A toy quadcopter's rotor is driven through this gear, which turns at up to 5,800 rpm, takes 6.9 mN·m when starting and passes the rotor's 0.3 N of lift into a bronze bush above it. Taking the bush's lower face as datum, the rotor shaft ends 3.6 mm below it, with a knurled end that measures 1.3 mm before knurling and 1.45 mm at most after; the rotor needs about 0.5 mm of end play, set without adjustment. The nylon pinion stands 9.6 mm away, from 0.8 to 4.5 mm below the datum, with 11 teeth of module 0.3, 20 degrees, profile shift +0.3; a fixed strap passes at radius 8.6 mm, the gear is open to dust, and the yearly need is 200,000.

The same piece has to be gear, thrust face and end stop. Acetal slides well on bronze and against a nylon pinion without grease, and it moulds to fine teeth.

The centres call for 53 teeth, with a profile shift of -0.3 to match the pinion. The tip radius is then 8.16 mm, inside the strap. The teeth are 1.5 mm wide and lie well within the pinion's length.

The bore is blind. The gear is pressed on until the shaft meets the floor, and that puts the hub's top 0.55 mm below the bush. No gauge or shim is needed. The 1.24 mm bore grips the knurl over about 3 mm, and the floor is 0.8 mm thick.

Between hub and rim the web is only 0.8 mm, with six 2.9 mm holes, because every gram here has to be lifted.

The model, in FreeCAD:

```python
"""Main gear. Its bore is blind: it is pressed on until the shaft meets the floor, which sets the end play.

z runs up the rotor's axis, and the bush's lower face lies at z = 35.2.
"""

import math
import FreeCAD as App
import Part
from FreeCAD import Vector

DRAFT = 0.6
LEAD_IN = 0.3
MODULE = 0.3
GEAR_TEETH = 53
SHIFT = 0.3
DEDENDUM = 1.4
BACKLASH = 0.06
GEAR_Z, GEAR_W, GEAR_WEB, GEAR_HUB, GEAR_HOLES, GEAR_HOLE_D, GEAR_HOLE_R = 32.3, 1.5, 0.8, 3.4, 6, 2.9, 4.3
SHAFT_BOTTOM = 31.6
KNURL_BORE = 1.24
BUSH_PROUD = 0.2
END_PLAY = 0.55  # damp and heat lengthen the nylon tube that holds the shaft's bushes by 0.2, and the pieces scatter by 0.3
TUBE_BOTTOM = 35.4


def post(d, z0, z1, draft=DRAFT):
    """A round boss or core pin that is d across at z1 and widens toward z0."""
    height = abs(z1 - z0)
    grow = height * math.tan(math.radians(draft))
    base, axis = Vector(0, 0, z0), Vector(0, 0, z1 - z0)
    return Part.makeCone(d / 2 + grow, d / 2, height, base, axis) if draft else Part.makeCylinder(d / 2, height, base, axis)


def funnel(d, z, way):
    """The lead-in of a bore whose mouth at z looks up (1) or down (-1)."""
    return Part.makeCone(d / 2 + LEAD_IN, d / 2 - 0.1, LEAD_IN + 0.1, Vector(0, 0, z), Vector(0, 0, -way))


def teeth(count, shift):
    """A spur gear's outline, involute at 20 degrees, with a tooth on +x."""
    pitch, angle = MODULE * count / 2, math.radians(20)
    base, tip, root = pitch * math.cos(angle), pitch + MODULE * (1 + shift), pitch - MODULE * (DEDENDUM - shift)
    involute = lambda a: math.tan(a) - a
    thick = MODULE * (math.pi / 2 + 2 * shift * math.tan(angle)) - BACKLASH
    half = lambda r: thick / (2 * pitch) + involute(angle) - involute(math.acos(min(base / r, 1)))
    at = lambda r, a: Vector(r * math.cos(a), r * math.sin(a), 0)
    start, step, edges = max(base, root), 2 * math.pi / count, []
    middle = (start + tip) / 2
    for a in (k * step for k in range(count)):
        if start > root:
            edges.append(Part.LineSegment(at(root, a - half(root)), at(start, a - half(start))).toShape())
        edges.append(Part.Arc(*[at(r, a - half(r)) for r in (start, middle, tip)]).toShape())
        edges.append(Part.LineSegment(at(tip, a - half(tip)), at(tip, a + half(tip))).toShape())
        edges.append(Part.Arc(*[at(r, a + half(r)) for r in (tip, middle, start)]).toShape())
        if start > root:
            edges.append(Part.LineSegment(at(start, a + half(start)), at(root, a + half(root))).toShape())
        edges.append(Part.LineSegment(at(root, a + half(root)), at(root, a + step - half(root))).toShape())
    return Part.Face(Part.Wire(edges))


hub_top = TUBE_BOTTOM - BUSH_PROUD - END_PLAY
gear = teeth(GEAR_TEETH, -SHIFT).translated(Vector(0, 0, GEAR_Z)).extrude(Vector(0, 0, GEAR_W))
gear = gear.cut(post(MODULE * GEAR_TEETH - 2.8, GEAR_Z + GEAR_WEB, hub_top, 0))
gear = gear.multiFuse([post(GEAR_HUB, GEAR_Z, hub_top), post(GEAR_HUB - 0.05, GEAR_Z, SHAFT_BOTTOM - GEAR_WEB, 2)]).removeSplitter()
for k in range(GEAR_HOLES):
    a = 2 * math.pi * k / GEAR_HOLES
    hole = post(GEAR_HOLE_D, SHAFT_BOTTOM, hub_top, 0)
    gear = gear.cut(hole.translated(Vector(GEAR_HOLE_R * math.cos(a), GEAR_HOLE_R * math.sin(a), 0)))
gear = gear.cut(post(KNURL_BORE, SHAFT_BOTTOM, hub_top, 0)).cut(funnel(KNURL_BORE - 0.2, hub_top, 1))

result = gear.removeSplitter()
Part.show(result)
```
